- Housing for a mower's blade motor; it moves up and down through the chassis floor and keeps water out. Datum: disc axis at the blades' underside; x left, y rear, z up.
- Motor: 57 mm across, 75 long, face at z 41, pilot 20 x 1.5 mm, four M4 threads on a 38 mm circle. Its 10 mm journal needs a 10 x 18 x 4 seal. The blade hub below reaches z 31.
- Ball bushing 15 x 45 mm at (-66, -48), z 112 to 157, with ring grooves 35 mm over both.
- Fixed 8 mm rod at (66, -48), only against turning.
- Lift nut at (0, -78) pushes up at z 139, round an 8 mm screw. Two 7 mm posts, 17 mm each side, pass up through; the head may rise 15 mm on them.
- Chassis opening: 92 mm across. Bellows cuff: 101 mm bore, z 129 to 139. The ear of its clamp points to the rear and reaches y 56.
- Blade guard: four 3.5 mm screws from below on a 75 mm circle.
- Motor lead: held on top at (56, -8) by a 2.5 mm cable tie.
- Loads: 2 kg head; 117 N sideways at the guard.

One moulding in PA6-GF30 joins motor, guide, lift and seal, so their places depend on one tool. Only the bushing's bore is reamed.

The cup is 86 mm across at its floor and widens by 1 degree, which is draft and still clears the chassis opening. Walls are 3 mm. A boss in the floor centres both the motor's pilot and the shaft seal, so the seal runs true. O-rings sit in counterbores under the four motor screws.

At the top a 3 mm deck reaches forward to the nut and both guides, stiffened by a rim 9 mm deep. A collar of 101 mm hangs below it for the bellows.

The bushing's seat is 32.5 mm long, which fits between two rings in its grooves; they hold it even when damp nylon eases the 0.04 mm press. The other rod runs in an 11 x 8.3 mm slot. It stops rotation but leaves the distance free, so nothing binds. A hard sideways push is taken by the cup's wall leaning on the opening.

CAD program (CadQuery, mm):

```python
"""Motor cup."""

import math
import cadquery as cq

WALL = 3
LEAD_IN = 0.4
SIDES = (1, -1)
MID_PILOT = 2.8
MID_BOSS = 7
M4_CLEAR = 4.5
SCREW_SEAL_SEAT = (6.8, 0.75)
CUP_R, CUP_Z, CUP_TOP, MOTOR_Z, MOTOR_PCD, GUARD_SCREW_R = 43, 33, 142, 41, 38, 37.5
COLLAR_R = 50.5
COLLAR_H = 10
GUIDES = [(s * 66, -48) for s in SIDES]
STEADY, MASTER = GUIDES  # the head rolls on the right one; the left one stands in a slot, and only keeps it from turning
BALL_BUSH = (15, 45)
GUIDE_FROM = 112
STEADY_SLOT = (11, 8.3, 4)
GUIDE_TO, GUIDE_BORE, MOTOR_PILOT = GUIDE_FROM + BALL_BUSH[1], BALL_BUSH[0] - 0.04, (20, 1.5)
GUIDE_SEAT_L = 32.5
GUIDE_SEAT = [(GUIDE_FROM + GUIDE_TO - s * GUIDE_SEAT_L) / 2 for s in SIDES]
SCREW_Y = -78
NUT_POST_X = 17
TIE_AT = (56, -8)
TIE_HALF = 3.7


def tan(degrees):
    return math.tan(math.radians(degrees))


def polar(r, count, start=0):
    return [(r * math.cos(math.radians(a := start + 360 * k / count)), r * math.sin(math.radians(a))) for k in range(count)]


def centred(w, l, r, x=0, y=0):
    return [(x + w / 2, y - l / 2, r), (x + w / 2, y + l / 2, r), (x - w / 2, y + l / 2, r), (x - w / 2, y - l / 2, r)]


def both(half):
    """The corners of a symmetric outline, from those of its one half."""
    return [*half, *[(-x, *rest) for x, *rest in half[::-1] if x]]


def outline(corners, z=0, inset=0):
    """A loop at height z through convex corners (x, y, radius), anticlockwise, moved inward by inset."""
    points = [cq.Vector(x, y) for x, y, _ in corners]
    bends = []
    for k, p in enumerate(points):
        a, b = (p - points[k - 1]).normalized(), (points[(k + 1) % len(points)] - p).normalized()
        corner = p + cq.Vector(-a.y - b.y, a.x + b.x) * (inset / (1 + a.dot(b)))
        reach = (corners[k][2] - inset) * math.tan(a.getAngle(b) / 2)
        bends.append((corner - a * reach, corner + b * reach))
    loop = cq.Workplane("XY", origin=(0, 0, z)).moveTo(bends[-1][1].x, bends[-1][1].y)
    for start, end in bends:
        loop = loop.lineTo(start.x, start.y).tangentArcPoint((end.x, end.y), relative=False)
    return loop.close()


def slab(corners, z0, z1):
    return outline(corners, z0).extrude(z1 - z0)


def tapered(corners, z0, z1, draft=1, inset=0):
    """A drafted block: the outline holds at z0 and shrinks toward z1."""
    ends = [outline(corners, z0, inset).val(), outline(corners, z1, inset + abs(z1 - z0) * tan(draft)).val()]
    return cq.Workplane(obj=cq.Solid.makeLoft(ends, True))


def turned(*profile):
    """A solid of revolution about z, from points (r, z)."""
    return cq.Workplane("XZ").polyline(profile).close().revolve(360, (0, 0), (0, 1))


def placed(body, points):
    return cq.Workplane("XY").pushPoints(points).eachpoint(lambda loc: body.val().moved(loc))


def boss(d, z0, z1, points, draft=0.75):
    """Drafted round bosses that stand on z0 and are d across at their tips z1."""
    return placed(turned((0, z0), (d / 2 + abs(z1 - z0) * tan(draft), z0), (d / 2, z1), (0, z1)), points)


def rod(d, z0, z1, points):
    return cq.Workplane("XY", origin=(0, 0, z0)).pushPoints(points).circle(d / 2).extrude(z1 - z0)


def cored(d, mouth, end, points):
    """Moulded holes with the draft of their pins; they are d across half way down."""
    flare = abs(end - mouth) * tan(0.55) / 2
    return placed(turned((0, mouth), (d / 2 + flare, mouth), (d / 2 - flare, end), (0, end)), points)


def reamed(d, z0, z1, points):
    """The bore for pressed-in bushes, with a lead-in at each end."""
    return placed(turned((0, z0), (d / 2 + LEAD_IN, z0), (d / 2, z0 + LEAD_IN), (d / 2, z1 - LEAD_IN), (d / 2 + LEAD_IN, z1), (0, z1)), points)


under, taper, register = CUP_TOP - WALL, (CUP_TOP - CUP_Z) * tan(1), MOTOR_PILOT[0] / 2 + 0.05
deck = both([(27, SCREW_Y - 11, 8), (STEADY[0] + 12, STEADY[1] - 6, 9), (42, 56, 40)])
motor_screws, guard_screws = polar(MOTOR_PCD / 2, 4), polar(GUARD_SCREW_R, 4, 45)

# Seal and motor are centred in one boss
cup = turned(
    (7, CUP_Z), (CUP_R - 1, CUP_Z), (CUP_R, CUP_Z + 1), (CUP_R + taper, CUP_TOP), (CUP_R + taper - WALL, CUP_TOP),
    (CUP_R - WALL, CUP_Z + WALL), (12.5, CUP_Z + WALL), (12.4, MOTOR_Z - 0.2), (register + 0.3, MOTOR_Z - 0.2),
    (register, MOTOR_Z - 0.5), (register, CUP_Z + 6.2), (9, CUP_Z + 6.2), (9, CUP_Z + 2), (7, CUP_Z + 2),
)
plate = slab(deck, under, CUP_TOP).cut(rod(2 * CUP_R + 2, under - 1, CUP_TOP + 1, [(0, 0)]))
collar = turned((COLLAR_R + 0.15, under + 1), (COLLAR_R, under - COLLAR_H), (COLLAR_R - 2.2, under - COLLAR_H), (COLLAR_R - 2.4, under + 1))

# A rim stiffens the deck between cup, nut and guides; it is open behind, for the ear of the bellows' clamp
opening = (
    cq.Workplane("YZ")
    .polyline([(20, under + 1), (20 - 11 * tan(1), under - 10), (70, under - 10), (70, under + 1)])
    .close()
    .extrude(70, both=True)
)
rim = tapered(deck, under, under - 9, 0.75).cut(tapered(deck, under + 1, under - 10, -0.75, 2.6)).cut(opening)

cup = cup.union(plate, clean=False).union(collar, clean=False).union(rim, clean=False)
for z in GUIDE_SEAT:
    cup = cup.union(boss(BALL_BUSH[0] + 6, under + 1, z, [MASTER]), clean=False)
cup = (
    cup.union(tapered(centred(STEADY_SLOT[0] + 7, STEADY_SLOT[1] + 6, 7, *STEADY), under + 1, under - 8, 0.75), clean=False)
    .union(boss(9, CUP_Z + 1, MOTOR_Z, motor_screws), clean=False)
    .union(boss(MID_BOSS, CUP_Z + 1, CUP_Z + 13, guard_screws), clean=False)
)

cup = (
    cup.cut(reamed(GUIDE_BORE, *GUIDE_SEAT, [MASTER]), clean=False)
    .cut(tapered(centred(*STEADY_SLOT, *STEADY), under - 9, CUP_TOP + 1, -0.55), clean=False)
    .cut(cored(M4_CLEAR, MOTOR_Z + 1, CUP_Z - 1, motor_screws), clean=False)
    # The counterbores for the screws' O-rings; each screw's collar clamps the face round it
    .cut(rod(SCREW_SEAL_SEAT[0], CUP_Z - 1, CUP_Z + SCREW_SEAL_SEAT[1], motor_screws), clean=False)
    .cut(cored(MID_PILOT, CUP_Z - 1, CUP_Z + 11, guard_screws), clean=False)
    .cut(rod(9.5, under - 1, CUP_TOP + 1, [(0, SCREW_Y)]), clean=False)
    .cut(rod(MID_BOSS + 1.3, under - 1, CUP_TOP + 1, [(s * NUT_POST_X, SCREW_Y) for s in SIDES]), clean=False)
)
for s in SIDES:
    cup = cup.cut(slab(centred(3.2, 1.6, 0.4, TIE_AT[0], TIE_AT[1] + s * (TIE_HALF + 0.7)), under - 1, CUP_TOP + 1), clean=False)

result = cup
```
